One compact piece must join everything that turns on a touch-testing robot's tool. Datum: the rotation axis and the lower face of its spindle, x along the arm toward the motor, y back, z up. The spindle has a 26 mm flange, a 10 mm spigot 2 mm long and four M2.5 screws on a 20.5 mm circle at 45°. A 3 mm cable comes down its bore and leaves to the front. A 3 mm arm plate lies from y -20 to -17, top edge at z -9, with M3 screws at x ±8, z -20.5. A 16 mm motor sits on the face at x 13, with an 8 mm pilot, M2 screws at y -9.5 and 3.5, and its 5 mm lead screw running through at y -3, z -15. A finger 12 mm wide hangs on the axis from z -24, its back at y 13, with M2 screws at x ±3.7, z -28.5; its 5 mm stem rises 4 mm above its top. A home switch takes an M2 screw at x -7, z -17 on the back, and sits at y 15.5, 0.5 mm behind the steel target that slides past it. Torque peaks at 0.5 N m, thrust at 12 N. 50 a year.

Finger, arm and lead screw must stay true to the rotation axis, so all their seats are cut in one block of 6061-T6, milled from bar and drilled from six sides. The loads are small: 0.5 N m on four screws at 10.25 mm radius is 12 N each.

The body is 26 mm long and 24 mm high. A ledge at the front sits on the arm's top edge and sets it level. At the back a 2.5 mm cheek hangs 8 mm down, and the finger is screwed to it from behind; a small ledge beside the finger keeps it from turning.

A 6 mm slot, 7.5 mm deep, leads the cable from the spindle out over the arm. The lead screw passes through a 5.8 mm hole below it. The pocket for the finger's stem is 4 mm deep, so its floor is also the end stop, and 2.1 mm of metal remains between it and the lead screw's hole.

The part in CadQuery (millimetres):

```python
"""Arm hub. z = 0 lies 11 mm above the spindle's lower face, the brief's datum."""

from math import cos, radians

import cadquery as cq


def both(size):
    return (-size, size)


PITCH = {2: 0.4, 2.5: 0.45, 3: 0.5, 4: 0.7, 5: 0.8, 6: 1, 8: 1.25}
CLEARANCE = {2: 2.4, 2.5: 2.9, 3: 3.4, 4: 4.5, 5: 5.5, 6: 6.6, 8: 9}
COUNTERBORE = {2: 4.2, 2.5: 5, 3: 6, 4: 8, 5: 9.5, 6: 11}
SPINDLE_SPIGOT = 10
SPINDLE_BOLTS = 20.5
HUB_L, HUB_BACK, HUB_Z, HUB_CHEEK = 26, 15.5, (-35, -11), 8
HUB_WAY, HUB_WAY_DEPTH = 6, 7.5  # for the cable from the spindle
ARM_Y = (-20, -17)
ARM_Z = (-49, -20)
ARM_SCREWS = [(x, -31.5) for x in both(8)]
SCREW_Y = -3
SCREW_Z = -26
SCREW_D = 5
S_MOTOR_BOLTS = both(6.5)
S_FLAG_Z = (-32, -24)
FINGER_W = 12
FINGER_Y = (-5.5, 13)
FINGER_SCREWS = [(x, -4.5) for x in both(3.7)]
STEM_D = 5
STEM_POCKET = 4


def tap(body, plane, points, m, depth):
    """Blind tapped holes: the thread, then the core drilled three pitches deeper."""
    body = body.copyWorkplane(plane).pushPoints(points).hole(m, depth)
    return body.copyWorkplane(plane).pushPoints(points).hole(m - PITCH[m], depth + 3 * PITCH[m])


low, high = HUB_Z
top = cq.Workplane("XY", origin=(0, 0, high))
bottom = cq.Workplane("YX", origin=(0, 0, low))
right = cq.Workplane("YZ", origin=(HUB_L / 2, 0, 0))
left = cq.Workplane("ZY", origin=(-HUB_L / 2, 0, 0))
back = cq.Workplane("ZX", origin=(0, HUB_BACK, 0))
arm_face = cq.Workplane("XZ", origin=(0, ARM_Y[1], 0))
cheek_face = cq.Workplane("XZ", origin=(0, FINGER_Y[1], 0))

hub = (
    cq.Workplane("YZ")
    .polyline([
        (ARM_Y[0], high),
        (HUB_BACK, high),
        (HUB_BACK, low - HUB_CHEEK),  # the fixed finger is screwed to this cheek from behind
        (FINGER_Y[1], low - HUB_CHEEK),
        (FINGER_Y[1], low),
        (ARM_Y[1], low),
        (ARM_Y[1], ARM_Z[1]),  # the arm's top edge lies against this ledge
        (ARM_Y[0], ARM_Z[1]),
    ])
    .close()
    .extrude(HUB_L / 2, both=True)
)

# and lies against this ledge
ledge = cq.Workplane("XY", origin=(-HUB_L / 2, FINGER_Y[0], low - 2)).box(
    (HUB_L - FINGER_W) / 2, 2 - FINGER_Y[0], 2, centered=False
)
hub = hub.union(ledge)

hub = (
    hub.copyWorkplane(cheek_face)
    .pushPoints([(x, low + z) for x, z in FINGER_SCREWS])
    .hole(CLEARANCE[2], HUB_BACK - FINGER_Y[1])
)

hub = hub.copyWorkplane(top).pushPoints([(0, 0)]).hole(SPINDLE_SPIGOT, 2.5)
hub = (
    hub.copyWorkplane(top)
    .pushPoints([(0, ARM_Y[0] / 2)])
    .slot2D(-ARM_Y[0] + HUB_WAY, HUB_WAY, 90)
    .cutBlind(-HUB_WAY_DEPTH)
)
spindle_bolts = both(SPINDLE_BOLTS / 2 * cos(radians(45)))
hub = tap(hub, top, [(x, y) for x in spindle_bolts for y in spindle_bolts], 2.5, 5)

# A finger's stem rises into it and stops on its floor.
hub = hub.copyWorkplane(bottom).pushPoints([(0, 0)]).hole(STEM_D + 0.5, STEM_POCKET)

hub = (
    hub.copyWorkplane(right)
    .pushPoints([(SCREW_Y, SCREW_Z)])
    .cboreHole(SCREW_D + 0.8, 8.1, 2, HUB_L)
)
hub = (
    hub.copyWorkplane(left)
    .pushPoints([(SCREW_Z, SCREW_Y + y) for y in S_MOTOR_BOLTS])
    .cboreHole(CLEARANCE[2], COUNTERBORE[2], 9, HUB_L)
)

hub = tap(hub, arm_face, ARM_SCREWS, 3, 6)
hub = tap(hub, back, [(sum(S_FLAG_Z) / 2, -7)], 2, 4.5)

result = hub
```
